We need a nut that locks a joiner's bevel by thumb and finger. It should clamp with 350 N for no more than 25 N from each of two fingers, and survive a full grip of 1.5 N m.

Take the steel plate it bears on as datum. The plate is 1.5 mm thick, with a 9 mm hole that continues through 3.3 mm of wood. Through the hole comes a fixed M6 × 1 screw. Its tip stands 2.5 mm above the datum when the nut touches and 2.9 mm when locked; its thread starts 4 mm below the datum, and lower down it is plain. At least 4 mm of thread should engage.

The handle's edges are 12.5 mm either side of the axis and rest on the work, so the nut may not pass them at any angle. The handle's face behind the nut stands 2.5 mm above the datum. Height available is 11 mm. Sweat and dust are usual. Yearly need: 20,000.

A round disc has the same outline at every angle, so it can use nearly the whole width: 24 mm, or 0.5 mm inside each edge before knurling. With thread and bearing face greased (friction 0.15), 350 N takes 350 × 1.39 mm = 0.49 N m, which is 20 N per finger. Dry, it would miss the limit.

The disc is 5 mm thick, with a diamond knurl. A 12 mm hub, 2.5 mm high, lifts it level with the handle's face, so the whole rim is free to grip.

Only 2.5 mm of screw stands above the plate, too little thread. A spigot of 8.7 mm diameter reaches 2 mm down into the hole, brings engagement to 4.5 mm and centres the nut.

The hole is blind, drilled 8.5 mm and threaded 7 mm deep, leaving a 1 mm closed top. The nut is turned from 11SMnPb30 bar, which cuts and threads cleanly, then nickel plated.

CAD program (CadQuery, mm):

```python
"""Thumb nut."""

import cadquery as cq
from math import sqrt

PIVOT_BORE = 9  # the hole in plate and wood
PLATE_PLAY = 0.3  # of the spigot in the hole, on the diameter
THREAD_D = 6
DISC_D, DISC_T, DISC_CHAMFER = 24, 5, 0.5  # as turned; the knurl rises to 24.3, still inside the working edges
KNURL_TEETH, KNURL_DEPTH, KNURL_HELIX = 64, 0.3, 30
HUB_D, HUB_H = 12, 2.5  # face and thread run in lithium grease: 0.5 N m clamps with 350 N
SPIGOT_D, SPIGOT_L = PIVOT_BORE - PLATE_PLAY, 2  # locked, it stays clear of the screw's run-out
TAP_DRILL, DRILL_DEPTH, TAP_DEPTH = 5, 8.5, 7  # flat-bottomed; full thread 1 past the locked screw's
EDGE_BREAK = 0.2

# spigot, hub and disc
spigot = (
    cq.Workplane("XY", origin=(0, 0, -SPIGOT_L))
    .circle(SPIGOT_D / 2)
    .extrude(SPIGOT_L)
    .faces("<Z")
    .edges()
    .chamfer(EDGE_BREAK)
)
hub = cq.Workplane("XY").circle(HUB_D / 2).extrude(HUB_H).faces("<Z").edges().chamfer(EDGE_BREAK)
disc = (
    cq.Workplane("XY", origin=(0, 0, HUB_H))
    .circle(DISC_D / 2)
    .extrude(DISC_T)
    .edges("%CIRCLE")
    .chamfer(DISC_CHAMFER)
)
nut = disc.union(hub).union(spigot)

# blind thread
nut = nut.faces("<Z").workplane().cboreHole(TAP_DRILL, THREAD_D, TAP_DEPTH, DRILL_DEPTH)

# diamond knurl: a right-hand and a left-hand set of vee grooves
for helix in (KNURL_HELIX, -KNURL_HELIX):
    groove = (
        cq.Workplane("XY")
        .box(KNURL_DEPTH * sqrt(2), KNURL_DEPTH * sqrt(2), 2 * DISC_T)
        .rotate((0, 0, 0), (0, 0, 1), 45)
        .rotate((0, 0, 0), (1, 0, 0), helix)
        .val()
    )
    grooves = (
        cq.Workplane("XY", origin=(0, 0, HUB_H + DISC_T / 2))
        .polarArray(DISC_D / 2, 0, 360, KNURL_TEETH)
        .eachpoint(lambda loc: groove.moved(loc), True)
    )
    nut = nut.cut(grooves)

result = nut
```
